The gauge port on a refrigeration valve needs a cap that backs up its valve core and keeps dirt out. It goes on and off by hand, often with cold fingers, at about 0.5 N m.

Measured down from the port's nose: the nose is a flat ring, 5.3 to 6.4 mm across; a 45 degree cone widens to 9.2 mm at 1.4 mm; a 7/16-20 UNF thread, 11.11 mm, runs from 2.5 to 9 mm. The core's pin lies 0.8 mm below the nose inside the ring, and the cap must never press it, however hard it is tightened. The seal must not drop out when the cap is off. The cap may rise at most 6 mm above the nose.

It should hold 45 bar if the core leaks. 50,000 a year, outdoors.

Fingers need grip, so the cap is cut from free-cutting C360 brass rod that is bought with a straight knurl drawn into it: 44 teeth on 13.6 mm, with no knurling on the lathe. The crown is then turned to 12.8 mm and rounded.

The flat floor lies 8.6 mm from the mouth and stops metal to metal on the nose. That limits how far the seal is squeezed. A recess, 4 mm across and 1 mm deep, keeps the floor 1.8 mm from the core's pin.

The seal is a 7.5 x 1.8 mm O-ring. It sits in a gland 11.2 mm across and 2 mm high, behind the thread, whose crests keep it in. Tightened, it is pinched by about 22 per cent of its cord between the gland's corner and the cone.

The cap is 11 mm high, 2.4 mm of it above the nose, with 1.4 mm of metal over the recess.

The model, in FreeCAD:

```python
"""Access cap, crown up. Heights run from its mouth at z = 0; the port's nose meets the floor at z = 8.6."""

import math

import FreeCAD as App
import Part
from FreeCAD import Vector

CHAMFER = 0.4
GROOVE_W = 2
FLARE_THREAD = 11.11
PORT_CAP_D, PORT_CAP_H, PORT_CAP_NOSE, PORT_CAP_ROUND = 13.6, 11, 12.8, 1.3
KNURL_L, KNURL_TEETH, KNURL_DEPTH = 8.2, 44, 0.25  # drawn into the rod, not rolled on the lathe
PORT_CAP_DEPTH, PIN_ROOM_D, PIN_ROOM = 8.6, 4, 1  # the floor stops on the fitting's nose, clear of the core's pin
GLAND_D = 11.2


def knurl_outline():
    """Crests and roots of the access cap's straight knurl."""
    points = []
    for k in range(2 * KNURL_TEETH):
        radius = PORT_CAP_D / 2 - KNURL_DEPTH * (k % 2)
        angle = math.pi * k / KNURL_TEETH
        points.append(Vector(radius * math.cos(angle), radius * math.sin(angle), 0))
    return points


land, recess = PORT_CAP_NOSE / 2, PORT_CAP_DEPTH - GROOVE_W
profile = [Vector(x, 0, z) for x, z in [
    (FLARE_THREAD / 2, 0), (land, 0), (land + 1, 1), (land + 1, KNURL_L + CHAMFER - 1), (land, KNURL_L + CHAMFER),
    (land, PORT_CAP_H), (0, PORT_CAP_H), (0, PORT_CAP_DEPTH), (GLAND_D / 2, PORT_CAP_DEPTH),
    (GLAND_D / 2, recess), (FLARE_THREAD / 2, recess),
]]
cap = Part.Face(Part.makePolygon(profile + profile[:1])).revolve(Vector(0, 0, 0), Vector(0, 0, 1), 360)
crown = max(cap.Faces, key=lambda face: face.CenterOfMass.z)
cap = cap.makeFillet(PORT_CAP_ROUND, crown.Edges)

pin_room = Part.makeCylinder(PIN_ROOM_D / 2, PIN_ROOM, Vector(0, 0, PORT_CAP_DEPTH))
outline = knurl_outline()
knurl = Part.Face(Part.makePolygon(outline + outline[:1])).extrude(Vector(0, 0, PORT_CAP_H))

result = cap.cut(pin_room).common(knurl)
Part.show(result)
```
